Pitch control on this 780 mm model airplane comes from one moving surface behind the stabilizer, 10,000 a year. The stabilizer is about 6 mm thick at the hinge line, its rear face slopes 15 degrees forward below the hinge, and the fins leave 218 mm between them.

From the centre line, four hinges stand at x = ±39 and ±97. Their pins lie 3 mm below the top skin, and their leaves are 10 mm wide, 0.8 thick and reach 9.5 mm aft. A control horn at x = -22 has a foot 10 x 10 mm, starting 3.5 mm behind the hinge line and bearing 5 mm below the top skin. Its tang, 4 x 2 mm with a cross rib of 7 x 1.5 mm, goes up into a back plate of 10 x 10 x 1 mm that should lie flush. Travel is 20 degrees each way, with about 0.9 N of air load at 20 m/s.

With 0.9 N spread over its whole length, the surface needs lightness and a true shape more than strength, so it is a foam moulding drawn up and down. It is 214 mm long, 2 mm clear of each fin, and about 16 mm deep, tapering from 6 mm at the hinge to a 3 mm trailing edge.

Its front face leans back 15 degrees below the hinge. With the stabilizer's own 15 that opens a 30 degree groove, enough for 20 degrees down. The hinge leaves sit in four pockets open below, 0.1 mm larger at the sides and the end, which set their place and depth while the glue dries.

At the horn the section is thickened underneath to give the foot a flat seat. A cross-shaped hole lets tang and rib through to a recess on top for the back plate, so the horn's pull is spread over both skins. The recess is 1 mm deep and the foot's seat 5 mm down, both measured from the top skin, so the 1 mm plate lies flush. Laid off from the program's origin, which is 0.3 mm under the skin, the same 1 and 5 mm would end 1.3 and 5.3 mm below the skin, and the plate would lie 0.3 mm low.

CAD program (build123d, mm):

```python
"""Elevator. Its origin is over the hinge line at the horn, x = -22 from the centre line, and 0.3 mm below the top skin.

u (x) runs along the hinge line, v (y) aft along the skin, w (z) up.
"""

import functools
import math
from build123d import *

DRAFT = 1                       # degrees, on moulded faces
GLUE = 0.1                      # room for glue
EDGE = 3                        # trailing edges, the thinnest foam that fills
STAB_Y, STAB_Z, STAB_T, STAB_HALF = (314, 377), 66, 7, 109
STAB_ANGLE = 3                  # leading edge up: with the elevator centred the airplane flies level at about 15 m/s
ELEVATOR_AT, ELEVATOR_SLOPE, ELEVATOR_U = (-22, 360, 68), 5 + STAB_ANGLE, (-85, 129)
GAP, LAND, BEVEL = 0.65, 2, 15
HINGE_W = -2.7
SKIN_W = 0.3                    # the top skin at the horn, from which recess and seat are measured
LEAF_W = 10
LEAF_L = 9.5
LEAF_T = 0.8
KNUCKLE_D = 2
LEAF_TOP = LEAF_T - KNUCKLE_D / 2  # a leaf's glued face, from its pin
ELEVATOR_HINGES = (-75, -17, 61, 119)
HORN_T = 2
HORN_SEAT = 5
HORN_HALF = 5
HORN_V = (3.5, 13.5)
HORN_TANG = (6.5, 10.5)
HORN_HOLES = [(2.4, -16.6), (2, -13.6)]
PLATE_T = 1
RIB_W = 7
RIB_T = 1.5
LINK = 27
ARM_R = 10
JOG = 5.4
KEEPER_AT = 7.5
ARM_Z = (6.9, 8.4)
ELEVATOR_SERVO_W = -12.5
STAB_RISE = (STAB_Y[1] - STAB_Y[0]) / 2 * math.tan(math.radians(STAB_ANGLE))
ARM_MID = sum(ARM_Z) / 2


def foil(nose, tail, up, thick, camber=0.0, edge=EDGE):
    """A four-digit aerofoil with a blunt trailing edge."""
    nose, tail, up, points = Vector(nose), Vector(tail), Vector(up), []
    for k in range(-12, 13):
        t = 1 - math.cos(k * math.pi / 24)
        half = 5 * thick * (0.2969 * math.sqrt(t) - 0.126 * t - 0.3516 * t ** 2 + 0.2843 * t ** 3 - 0.1036 * t ** 4) + edge / 2 * t
        bow = (0.8 * t - t * t) / 0.16 if t < 0.4 else (0.2 + 0.8 * t - t * t) / 0.36
        points.append(nose + (tail - nose) * t + up * (camber * thick * bow + math.copysign(half, k)))
    return Wire([Edge.make_spline(points, parameters=list(range(25))), Edge.make_line(points[-1], points[0])])


def prism(outline, plane, depth, draft=0.0):
    """An outline drawn out from its plane; a positive draft narrows it."""
    with BuildPart() as p:
        with BuildSketch(plane):
            Polygon(*outline, align=None)
        extrude(amount=depth, taper=draft)
    return p.part


def span(a, b, c, d):
    """The corners of a rectangle, a to b by c to d."""
    return [(a, c), (b, c), (b, d), (a, d)]


class Control:
    """One hinge line with its horn, rod and servo. shaft: the way along u that the servo's shaft points; case: the way along v that its case lies."""

    def __init__(self, at, turn, slope, hinges, servo_w, shaft, case):
        self.level = Pos(at) * turn
        self.skin = self.level * Rot(-slope, 0, 0)
        self.hinges = hinges
        self.moving_leaves = [self.skin * Pos(u, 0, HINGE_W) for u in hinges]
        self.fixed_leaves = [place * Rot(slope, 0, 0) for place in self.moving_leaves]
        pin = (Rot(-slope, 0, 0) * Pos(0, *HORN_HOLES[0])).position
        rise = math.asin((pin.Z - servo_w + ARM_R) / LINK)
        v = pin.Y - LINK * math.cos(rise)
        shaft_at = (-shaft * (ARM_MID + JOG / 2), v, servo_w)
        self.servo = self.level * Location(Plane(shaft_at, x_dir=(0, case, 0), z_dir=(shaft, 0, 0)))
        self.arm = self.level * Location(Plane(shaft_at, x_dir=(0, 0, -1), z_dir=(shaft, 0, 0)))
        way = Vector(0, math.cos(rise), math.sin(rise))
        self.rod = self.level * Location(Plane((0, v, servo_w - ARM_R), x_dir=way, z_dir=way.cross(Vector(-shaft, 0, 0))))
        self.clevis = self.rod * Pos(LINK, 0, 0)
        self.keeper = self.clevis * Pos(-KEEPER_AT, 0, 0) * Rot(0, 90, 0)
        self.pivot = (self.skin * Pos(0, 0, HINGE_W)).position
        self.axis = Plane(self.level).x_dir


ELEVATOR = Control(ELEVATOR_AT, Rot(0, 0, 0), ELEVATOR_SLOPE, ELEVATOR_HINGES, ELEVATOR_SERVO_W, -1, 1)


def hinge_side(way, u0, u1):
    """All that lies aft of the hinge's V-groove: of its rear flank (way 1) or its front flank (way -1)."""
    flank = GAP + 14 * math.tan(math.radians(BEVEL))
    return prism([(way * GAP, 4), (way * GAP, -LAND), (way * flank, -LAND - 14), (52, -LAND - 14), (45, 4)], Plane.YZ.offset(u0), u1 - u0)


def leaf_seat(way):
    """The pocket, open below, that locates a hinge's leaf aft of its pin (way 1) or ahead of it (way -1), with room for the knuckle."""
    end, knuckle = LEAF_L + GLUE, KNUCKLE_D / 2 + GLUE
    outline = [(0, knuckle), (knuckle, knuckle), (knuckle + 0.1, LEAF_TOP), (end, LEAF_TOP), (end + 0.2, -9), (0, -9)]
    return prism([(way * v, w) for v, w in outline[::-way]], Plane.YZ.offset(-LEAF_W / 2 - GLUE), LEAF_W + 2 * GLUE)


def flap_seats(hinges):
    with BuildPart() as p:
        with Locations(*[(u, 0, HINGE_W) for u in hinges]):
            add(leaf_seat(1))
    return p.part


def control_surface(skin, control, u0, u1):
    """An aileron or the elevator, cut from its skin, with the seats of its hinges and horn."""
    seat = span(-HORN_HALF - 0.3, HORN_HALF + 0.3, HORN_V[0] - 0.3, HORN_V[1] + 0.3)
    with BuildPart() as p:
        add(skin.moved(control.skin.inverse()))
        add(prism(span(-HORN_HALF - 1, HORN_HALF + 1, 0, HORN_V[1] + 1), Plane.XY.offset(SKIN_W - HORN_SEAT), 3, -10))
        add(hinge_side(1, u0, u1), mode=Mode.INTERSECT)
        add(flap_seats(control.hinges), mode=Mode.SUBTRACT)
        add(prism(seat, Plane.XY.offset(SKIN_W - PLATE_T), 3, -DRAFT), mode=Mode.SUBTRACT)
        add(prism(span(-HORN_HALF - 0.3, HORN_HALF + 0.3, 0, HORN_V[1] + 0.3), Plane.XY.offset(SKIN_W - HORN_SEAT), -8, -DRAFT), mode=Mode.SUBTRACT)
        with Locations((0, sum(HORN_TANG) / 2)):
            Box(HORN_T + 2 * GLUE, HORN_TANG[1] - HORN_TANG[0] + 2 * GLUE, 20, mode=Mode.SUBTRACT)
            Box(RIB_W + 2 * GLUE, RIB_T + 2 * GLUE, 20, mode=Mode.SUBTRACT)
    return p.part


@functools.cache
def stab_skin():
    return Solid.make_loft([foil((x, STAB_Y[0], STAB_Z + STAB_RISE), (x, STAB_Y[1], STAB_Z - STAB_RISE), (0, 0, 1), STAB_T) for x in (-STAB_HALF, STAB_HALF)], ruled=True)


result = control_surface(stab_skin(), ELEVATOR, *ELEVATOR_U)
```
